This cover protects the controller of a powered hand, worn on the forearm among knocks and sweat. 150 a year.

Datum: arm-side face of the metal base plate; x across, y away from the arm, z toward the hand, in mm.

- Plate: 2.2 thick, 35.6 wide, from z 1.3; M1.6 screws at (±14.1, 70.7) and (0, 4.4).
- Board: 30.8 wide, z 7.5 to 71.8, narrowing from z 65.8 to 22.4 wide at z 68.4 and beyond, outer face at y 6, parts 3 high; M1.6 screws at x ±12.6, z 23 and 61.
- Button, 9 across, at z 46; light pipe, 2 across, at z 55.
- Web: 1 thick, z 9.5 to 68.5, leaves both sides against the plate and must be gripped; 1.6 holes at x ±16.8, z 29, 39, 49.
- Battery leads: potted seals 5 wide, 1.7 high, over the web at y 3.15 to 4.85, both sides at z 13.8.
- Harness: 19 wide, y 5.3 to 9.1, leaves at z 74, where a 37 wide plug adjoins.
- Wrist link: a flat strip 10 wide, y 3.4 to 4.4, slides in under the harness as far as z 55.2.
- Battery pods hinge at x ±20.6.

Knocks decide the material: PC-ABS, moulded, with 1.6 mm walls, but 2.2 mm at the end away from the hand, where the plate's end lies on the wall. The case is 37 mm wide to run flush into the plug, 74 mm long, and its roof is at y 12. That leaves 4.4 mm over the board for parts 3 mm high.

Everything opens toward the arm or through the roof, so the mould needs no slides. Web, leads and harness leave by notches in the rim, which the plate closes. Walls have 1° of draft.

The rim leaves 0.85 mm for the 1 mm web and so squeezes it. Six 1.5 mm pegs stand in the web's holes, on ribs that stiffen the wall there.

Screws this small would soon strip threads in plastic if the case is opened for service. Seven bosses therefore have 2.6 mm holes for heat-set brass inserts, four for the board and three for the plate.

Plastic and metal alone would not keep sweat out. The draft of the end wall leaves a gap of up to 0.15 mm to the plug, beside the harness notch, and the rim lies on the plate without a gasket. So does the plug, as the plate runs on under it to z 85.5, and the harness notch is open to that joint. All three joints therefore get a thin bead of neutral-cure silicone at assembly, renewed whenever the case is opened. It is an alkoxy grade, as oxime ones can crack polycarbonate. The bead runs inside the screws, as sweat can pass their heads, covers both faces of the web where it leaves, and stays clear of the wrist link.

CAD program (build123d, mm):

```python
"""Controller case."""

import functools
import math
from build123d import *

DRAFT, CORE_DRAFT, SHUT_OFF = 1, 0.55, 3.2  # degrees on moulded walls, on cores, and on edges where a mould's halves slide shut on each other
BAND_HALF = 18.5
WALL = 1.6
CASE_TOP = 74
CASE_DEPTH = 12
UNDER_T = 2.2
UNDER_HALF = 17.8
UNDER_END = 1.3
UNDER_TOP = 85.5
UNDER_CORNER = 7.5
CASE_SCREWS = [(-14.1, 70.7), (14.1, 70.7), (0, 4.4)]
INSERT_D = 2.6
INSERT_BOSS = 4.8
PILASTER = 3
HARNESS_DOOR = 9.2
HARNESS_NECK = (9.5, 81)
BOARD_Y = 5
BOARD_T = 1
MAIN_BOARD_SCREWS = [(x, z) for z in (23, 61) for x in (-12.6, 12.6)]
POWER_Z = 13.8
BUTTON_Z = 46
BUTTON_D = 9
LAMP_Z = 55
PIPE_D = 2
WEB_T = 1
WEB_SQUEEZE = 0.85
WEB_Z = (9.5, 68.5)
WEB_PEGS = (29, 39, 49)
WEB_PEG_X = 16.8
SEAL = (2.8, 1.7, 5)
PACK_WALL = 1.2


def lean(length, degrees=DRAFT):
    return length * math.tan(math.radians(degrees))


def profile(plane, *corners):
    """A closed outline through corners (u, v), or (u, v, radius) where it is rounded."""
    with BuildSketch(plane, mode=Mode.PRIVATE) as sketch:
        turn = sum(a[0] * b[1] - a[1] * b[0] for a, b in zip(corners, corners[1:] + corners[:1]))
        Polygon(*[c[:2] for c in (corners if turn > 0 else corners[::-1])], align=None)
        for u, v, radius in (c for c in corners if len(c) == 3):
            fillet(sketch.vertices().sort_by_distance((u, v, 0))[0], radius)
    return sketch.sketch


def panel(plane, u0, u1, v0, v1, radius=0):
    """A rectangle, with round corners if they have a radius."""
    return profile(plane, *[(u, v, radius) if radius else (u, v) for u, v in ((u0, v0), (u1, v0), (u1, v1), (u0, v1))])


def across(y):
    """The x, z plane at y; sketches on it are extruded toward -y."""
    return Plane.XZ.offset(-y)


def level(z):
    return Plane.XY.offset(z)


def block(x0, x1, y0, y1, z0, z1, mode=Mode.ADD):
    with Locations(((x0 + x1) / 2, (y0 + y1) / 2, (z0 + z1) / 2)):
        Box(abs(x1 - x0), abs(y1 - y0), abs(z1 - z0), mode=mode)


def post(at, along, d, length, mode=Mode.ADD):
    with Locations(Plane(at, z_dir=along)):
        Cylinder(d / 2, length, align=(Align.CENTER, Align.CENTER, Align.MIN), mode=mode)


def hole(at, along, d, depth, mouth=0):
    """A hole from a point on a face; mouth is the diameter of its 90 degree lead-in or countersink."""
    post(at, along, d, depth, Mode.SUBTRACT)
    if mouth:
        with Locations(Plane(at, z_dir=along)):
            Cone(mouth / 2, d / 2, (mouth - d) / 2, align=(Align.CENTER, Align.CENTER, Align.MIN), mode=Mode.SUBTRACT)


def core_pin(at, along, d, depth):
    """The room of a moulded hole, with its draft."""
    with Locations(Plane(at, z_dir=along)):
        Cone(d / 2, d / 2 - lean(depth, CORE_DRAFT), depth, align=(Align.CENTER, Align.CENTER, Align.MIN))


Y = Vector(0, 1, 0)
CUT, KEEP = Mode.SUBTRACT, Mode.INTERSECT
SEAL_Y = UNDER_T + WEB_T - 0.05


def under_outline(y, play=0):
    half = UNDER_HALF + play
    return profile(across(y), (-half, UNDER_END - play, 1.5), (half, UNDER_END - play, 1.5), (half, UNDER_TOP + play, UNDER_CORNER + play), (-half, UNDER_TOP + play, UNDER_CORNER + play))


def case_envelope():
    height, narrower = CASE_DEPTH - UNDER_T, lean(CASE_DEPTH - UNDER_T)
    plan = profile(across(UNDER_T), (-BAND_HALF, 0, 2), (BAND_HALF, 0, 2), (BAND_HALF, CASE_TOP), (-BAND_HALF, CASE_TOP))
    with BuildPart() as body:
        extrude(plan, -height, taper=DRAFT)  # silicone fills the gap that this leaves to the plug
        extrude(profile(Plane.XY, (-BAND_HALF - 0.01, UNDER_T), (BAND_HALF + 0.01, UNDER_T), (BAND_HALF + 0.01 - narrower, CASE_DEPTH, 3.5), (narrower - BAND_HALF - 0.01, CASE_DEPTH, 3.5)), CASE_TOP, mode=KEEP)
        extrude(plan, UNDER_T - 0.6)  # a lip round the end of the underside plate
        block(-20, 20, 0, UNDER_T, UNDER_END + 0.4, CASE_TOP, CUT)
        extrude(under_outline(UNDER_T, 0.1), UNDER_T, mode=CUT)
    return body.part


@functools.cache
def case_room():
    """The inside, with the notches that web, battery leads and harness leave by."""
    inner, floor, ledge, boss, seat = BAND_HALF - WALL, CASE_DEPTH - WALL, UNDER_T + WEB_SQUEEZE * WEB_T, INSERT_BOSS / 2, BOARD_Y + BOARD_T
    with BuildPart() as body:
        extrude(profile(level(WALL), (-inner, UNDER_T), (inner, UNDER_T), (inner - lean(floor - UNDER_T), floor, 2), (lean(floor - UNDER_T) - inner, floor, 2)), CASE_TOP - 2 * WALL)
        with BuildSketch(across(UNDER_T)):
            add(panel(Plane.XY, -BAND_HALF, BAND_HALF, WALL + 0.6, CASE_TOP - WALL))
            for x, z in CASE_SCREWS:  # bosses, joined to the walls
                add(panel(Plane.XY, *sorted((x - math.copysign(boss, x), 2 * x or boss)), *((z - boss, 2 * z) if x else (-z, z + boss)), boss - 0.1), mode=CUT)
            for side in (-1, 1):  # pilasters under the web's pegs, and round the leads' seals
                for z, wide in (*((z, PILASTER) for z in WEB_PEGS), (POWER_Z, SEAL[2] + 2 * PACK_WALL)):
                    add(panel(Plane.XY, *sorted((side * (BAND_HALF - SEAL[0]), side * 20)), z - wide / 2, z + wide / 2), mode=CUT)
        extrude(amount=UNDER_T - floor - 0.1, taper=DRAFT, mode=KEEP)
        for x, z in MAIN_BOARD_SCREWS:
            with Locations(Plane((x, seat, z), z_dir=Y)):
                Cone(boss, boss + lean(floor - seat), floor - seat, align=(Align.CENTER, Align.CENTER, Align.MIN), mode=CUT)
            core_pin((x, seat, z), Y, INSERT_D, floor - seat)
        for x, z in CASE_SCREWS:
            core_pin((x, UNDER_T, z), Y, INSERT_D, floor - UNDER_T - 1)
        for half, top, z0, z1 in ((BAND_HALF, ledge, WEB_Z[0] - 0.1, WEB_Z[1] + 0.1), (BAND_HALF, SEAL_Y + SEAL[1], POWER_Z - SEAL[2] / 2, POWER_Z + SEAL[2] / 2), (HARNESS_NECK[0], HARNESS_DOOR, CASE_TOP - 2 * WALL, CASE_TOP)):
            extrude(panel(across(top), -half, half, z0, z1), top - UNDER_T, taper=-SHUT_OFF)
        for side in (-1, 1):  # pegs that locate the web
            for z in WEB_PEGS:
                hole((side * WEB_PEG_X, UNDER_T + 0.1, z), Y, 1.5, ledge - UNDER_T - 0.1)
    return body.part


with BuildPart() as piece:
    add(case_envelope())
    add(case_room(), mode=CUT)
    hole((0, CASE_DEPTH, BUTTON_Z), -Y, BUTTON_D + 0.1, WALL, BUTTON_D + 1.1)
    hole((0, CASE_DEPTH, LAMP_Z), -Y, PIPE_D + 0.05, WALL)

result = piece.part
```
